Three dosing pumps stand one above another on a wall that crosses a laboratory cabinet's corner at 45°. Taking the middle of the wall's front face at bench level as datum (x along it, y up, z outward), it fits between a floor with its top at y 16.5 and its edge at z -5.35 and a shelf at y 458.5, both with screws at x ±17, z -12, and between 20 mm case flanges that slope outward at 45° and end at x ±69.3, z 15.6. Pump plates of 87 x 105 x 1.5 mm lie flush in it at y 106, 233.5 and 361, each with M4 studs 46 mm above and below its middle, 50 x 56 mm of motor and screws behind, 0.42 kg of weight and 0.6 N m of torque; the bay is wiped with ethanol, and 300 are needed a year.

A recessed wall with sloping sides, three pockets and screw lugs is one casting in polyurethane. At 300 a year a simple two-part mould pays where an injection tool would not. The mould opens outward, and the sides, at 45° to that direction, release freely. The wall is 5 mm thick and the sides 4 mm, so apart from the screw lugs the resin cures at a nearly even thickness.

Each pocket is 88.2 x 106.2 mm and 1.5 mm deep, so a plate lies flush with 0.6 mm to spare all round and 3.5 mm of wall behind it. The opening inside is 78 x 76 mm. It passes the motor and leaves 15 mm of land above and below, where the studs go through.

Lugs 12 mm high stand behind the wall at both ends. The upper one's top is at y 457.7, 0.8 mm under the shelf, so that the bay can slide in; shims then fill the gap. The screw holes run across the mould's opening direction and are drilled afterwards.

The model, in OpenSCAD:

```openscad
// Pump bay.

$fn = 96;

FLOOR = 15;
SHEET = 1.5;
SEAM = 460;
CORNER = 98;                 // what the pump bay takes off the cabinet's front and side
SHELF = SEAM - SHEET;
STUD_CLEAR = 6;              // passes the flange of an M4 weld stud
BAY_RECESS = 26;
BAY_RIM = 4;
BAY_WALL = 5;
BAY_LUG = 12;
BAY_HALF = (CORNER - BAY_RIM - BAY_RECESS) / sqrt(2);
BAY_SCREWS = [[-17, -12], [17, -12]];
BAY_SCREW_D = 2.8;
BAY_SHIM = 0.8;              // the bay slides in with this play under the shelf
BAY_TOP = SHELF - BAY_SHIM;
BAY_ROUND = 3;
PUMP_Z = [361, 233.5, 106];
PUMP_PLATE = [87, 105];
PUMP_STUD = 46;
eps = 0.01;

reach = BAY_RECESS / sqrt(2);
rim = BAY_RIM / sqrt(2);
lugs = [FLOOR + SHEET, BAY_TOP - BAY_LUG];

function arc(c, r, from, to, steps = 24) =
    [for (i = [0 : steps]) let (a = from + (to - from) * i / steps) c + r * [cos(a), sin(a)]];

// Right half of the section, from the rounded root over the rounded rim to the underside
half = concat(
    arc([BAY_HALF - BAY_ROUND * tan(22.5), BAY_ROUND], BAY_ROUND, 270, 315),
    arc([BAY_HALF + reach, reach - BAY_ROUND * sqrt(2)], BAY_ROUND, 135, 45),
    [[BAY_HALF + reach + rim, reach - rim],
     [BAY_HALF + 2 * rim - BAY_WALL, -BAY_WALL]]
);

module plan() {
    polygon(concat(
        half,
        [for (i = [len(half) - 1 : -1 : 0]) [-half[i].x, half[i].y]]
    ));
}

// A rectangle with round corners, sunk from z = 0.
module pad(y, size, r, depth) {
    translate([0, y, -depth])
        linear_extrude(depth + eps)
            offset(r = r)
                square(size - [2 * r, 2 * r], center = true);
}

difference() {
    union() {
        translate([0, BAY_TOP, 0])
            rotate([90, 0, 0])
                linear_extrude(BAY_TOP - FLOOR)
                    plan();

        // screw lugs
        for (y = lugs)
            translate([-24, y, -18])
                cube([48, BAY_LUG, 18 - BAY_WALL + eps]);
    }

    for (y = PUMP_Z) {
        pad(y, PUMP_PLATE + [1.2, 1.2], 4.6, SHEET);
        pad(y, [78, 76], 6, BAY_WALL + eps);
        for (side = [-1, 1])
            translate([0, y + side * PUMP_STUD, -BAY_WALL - eps])
                cylinder(d = STUD_CLEAR, h = BAY_WALL + 2 * eps);
    }

    // screw holes, through the lugs
    for (y = lugs, at = BAY_SCREWS)
        translate([at[0], y - 1, at[1]])
            rotate([-90, 0, 0])
                cylinder(d = BAY_SCREW_D, h = BAY_LUG + 2);
}
```
